In a differential this piece carries the whole drive, 1,500 N m, from the case to two spider gears that also turn on it. Distances run outward from its middle, on the axle axis.

- Case: 17.5 mm bores in both walls, from 48.5 to 61 mm.
- Spider gears: 17.55 mm bores, from 26 to 46 mm; each loads the shaft with 23 kN, square to the axle axis.
- Dished washers between gears and case.
- A loose block in the middle, 27 mm across, with a slot 17.8 mm wide.
- A 6 mm spring pin, parallel to the axle axis, crosses at 55 mm on one side. It locates the shaft and must not carry drive.
- A ring gear with a 132 mm bore passes over the ends.
- Only splash oil, which must reach gear bores and washers.
- 50,000 a year.

The shear force is highest where the shaft enters the wall: 1,500 / (2 x 0.0485) = 15.5 kN. At 17.45 mm diameter, less the oil flats, 235 mm² remains and the stress is 66 MPa. Bending under the spiders is the harder load, up to 570 MPa, and is to be tested. The gears also rub on the shaft, so it is 16MnCr5 bar, carburised, ground and phosphated against scuffing.

Flats 0.5 mm deep run from 16.5 to 48.5 mm on each side. They start outside the block and go right through gear and washer, so oil can enter at the inner end. They face along the axle axis, off the loaded sides.

The pin's hole is 6.4 mm and leaves 130 mm², at worst 105 MPa. The shaft can shift only 0.025 mm either way from centre in its bores, so the pin stays free of the drive. With a length of 124 mm the ends fill both walls and stay 3.5 mm inside the ring gear's bore.

The model, in CadQuery:

```python
"""Cross shaft."""

import cadquery as cq

CHAMFER = 1
SPHERE_R, CROSS_BORE = 48.5, 17.5  # spider seats
PIN_D = 6
PIN_X = 55
SHAFT_D, SHAFT_L, FLAT_FROM, FLAT_DEPTH, FLAT_ROUND = CROSS_BORE - 0.05, 124, 16.5, 0.5, 1
FLAT_TO, SHAFT_PIN_HOLE = SPHERE_R, PIN_D + 0.4  # the oil flats run right through spiders and washers

shaft = (
    cq.Workplane("YZ")
    .circle(SHAFT_D / 2)
    .extrude(SHAFT_L / 2, both=True)
    .edges("<X or >X")
    .chamfer(CHAMFER)
)
flats = (
    cq.Workplane("XZ")
    .rarray(FLAT_FROM + FLAT_TO, 2 * (SHAFT_D - FLAT_DEPTH), 2, 2)
    .rect(FLAT_TO - FLAT_FROM, SHAFT_D)
    .extrude(SHAFT_D, both=True)
    .edges("|Y")
    .fillet(FLAT_ROUND)
)
pin_hole = (
    cq.Workplane("XY")
    .center(PIN_X, 0)
    .circle(SHAFT_PIN_HOLE / 2)
    .extrude(SHAFT_D, both=True)
)

result = shaft.cut(flats).cut(pin_hole)
```
